Please design the layer between a drone's deck and its battery pack. It must stop the 220 g pack from sliding, and keep it off the hardware on the deck. The pack presses with up to 10 N.

Datum: craft centre on the deck's top face, y to the rear, mm.
- Deck: x ±10.8 from y = 39 to 92, and ±18 beyond both ends; it stops at y = 107.5. Round the datum it is closed within x ±16, y ±24, but for screw holes.
- M3 screw heads, 5.7 wide, at (±8.4, 31.2).
- M2 screw heads, 3.8 wide and 2 high, at (±18, 0) and (0, ±18). The pack's strap, 15 wide, crosses the deck at y = 0, so the pack reaches over them from the rear. The strap lies on the deck, under the pack, and runs out through guides at x = ±27, in slots 16 wide and 3 high. The guides' screw heads, at (±24.5, ±11.6), reach 3 above the deck.
- Windows to leave open: a triangle (±8.2, 39.3) to (0, 56), where the leads are inspected, and two small ones within x ±7.3, y 50 to 57.5.
- Cable ties across the deck at y = 68 and 78, with a spare place at 88: 15.6 long, 2.5 wide, 1 high.
- Battery socket at (0, 100.4): 15.8 × 8.2, standing 2 proud. Its plug must be easy to grip.
- Screw heads beside it at x = ±10.5: 3.8 wide, 2 high.

Yearly need: 300.

Grip and a flat shape point to sheet rubber, stuck down. It is cut by laser, so all these windows need no tool.

The thickness is 2 mm. That brings the pad level with the socket's mouth and the screw heads beside it, and covers the 1 mm ties. A thicker pad would sink the plug and make it harder to grip.

The outline follows the 21.6 mm deck and widens at both ends, to 27 mm in front and 28.4 mm behind. Its full width starts at y = 35.6, clear of the M3 heads. Three windows of 16.4 × 5 mm let the ties lie on the deck. The socket has an opening of 16.4 × 8.6 mm, crossed by a 4.2 mm slot for its screw heads. The triangular window stays open for a look at the leads, and a gable-shaped opening lies over the two small ones. Beside the ties, 2.6 mm of rubber remains at each edge.

A pad that ended at y = 35.6 wouldn't keep the pack off the M2 heads round the craft centre. They stand 2 mm, level with its top, so the strap would pull the pack down onto steel. Two blocks of rubber therefore lie there, 4 mm thick and 32 mm across: one from y = 9 to 24, the other from y = -9 to -24. Each has a 4.2 mm hole for its head at (0, ±18), which then lies 2 mm below the face. The strap keeps its way between them, over the heads at (±18, 0): a strap 1.5 mm thick reaches 3.5 mm there, 0.5 mm below the rubber. At 3 mm, the strap would stand 0.5 mm above it. The guides' screw heads stay 1 mm below it. Each block is two layers of the 2 mm sheet. The lower layer is cut in one with the pad, joined to it by a strip 8 mm wide, and the upper one is stuck on. The strip passes the M3 heads with 1.55 mm to spare. Under the strap it is level with the M2 heads, so it lifts the strap no higher than they do. The two blocks grip the pack where the strap presses; the pad, 2 mm lower, catches its tail.

CAD program (build123d, mm):

```python
"""Battery pad."""

from build123d import *

SMALL_R = 0.8
DECK_HALF = 10.8
LEAD_WINDOW = [(-8.2, 39.3), (8.2, 39.3), (0, 56)]
TIE_Y = (68, 78, 88)
SOCKET_Y = 100.4
SOCKET_WINDOW = (16.4, 8.6)  # passes the body of the XT60 socket
SOCKET_SCREW_X = 10.5
MAT_T = 2
MAT_OUTLINE = [(13, 35.6), (13.5, 39.6), (DECK_HALF, 39), (DECK_HALF, 92), (14.2, 94), (14.2, 107)]
MAT_GABLE = [(2, 57.2), (6.2, 51), (7.6, 51), (7.6, 59)]
MAT_GABLE_Y = 62
MAT_WINDOW = (16.4, 5)
MAT_BLOCK, MAT_BLOCK_Y, MAT_BLOCK_T = (32, 15), 16.5, 2 * MAT_T  # beside the strap, two layers of the sheet
MAT_STRIP_W = 8  # joins the blocks to the pad, between the M3 heads and under the strap
STACK_SCREW_Y = 18


def with_mirror(half):
    """The +x half of an outline, front to rear, closed by its mirror image."""
    return [*half, *((-x, *rest) for x, *rest in reversed(half))]


def rounded(corners, radius):
    with BuildSketch() as face:
        with BuildLine():
            Polyline(corners, close=True)
        make_face()
        fillet(face.vertices(), radius)
    return face.sketch


with BuildPart() as mat:
    with BuildSketch():
        add(rounded(with_mirror(MAT_OUTLINE), 0.5))
        with Locations((0, -MAT_BLOCK_Y)):
            Rectangle(MAT_STRIP_W, MAT_BLOCK_Y + MAT_OUTLINE[0][1] + 1, align=(Align.CENTER, Align.MIN))
        add(rounded(LEAD_WINDOW, SMALL_R), mode=Mode.SUBTRACT)
        add(rounded([*MAT_GABLE, (0, MAT_GABLE_Y), *((-x, y) for x, y in reversed(MAT_GABLE))], 0.5), mode=Mode.SUBTRACT)
        with Locations([(0, y) for y in TIE_Y]):
            RectangleRounded(*MAT_WINDOW, SMALL_R, mode=Mode.SUBTRACT)
        with Locations((0, SOCKET_Y)):
            RectangleRounded(*SOCKET_WINDOW, SMALL_R, mode=Mode.SUBTRACT)
            SlotCenterToCenter(2 * SOCKET_SCREW_X, 4.2, mode=Mode.SUBTRACT)
    extrude(amount=MAT_T)
    with BuildSketch():
        with Locations((0, MAT_BLOCK_Y), (0, -MAT_BLOCK_Y)):
            RectangleRounded(*MAT_BLOCK, SMALL_R)
    extrude(amount=MAT_BLOCK_T)  # keeps the pack off the M2 heads
    with Locations((0, STACK_SCREW_Y), (0, -STACK_SCREW_Y)):
        Hole(4.2 / 2)

result = mat.part
```
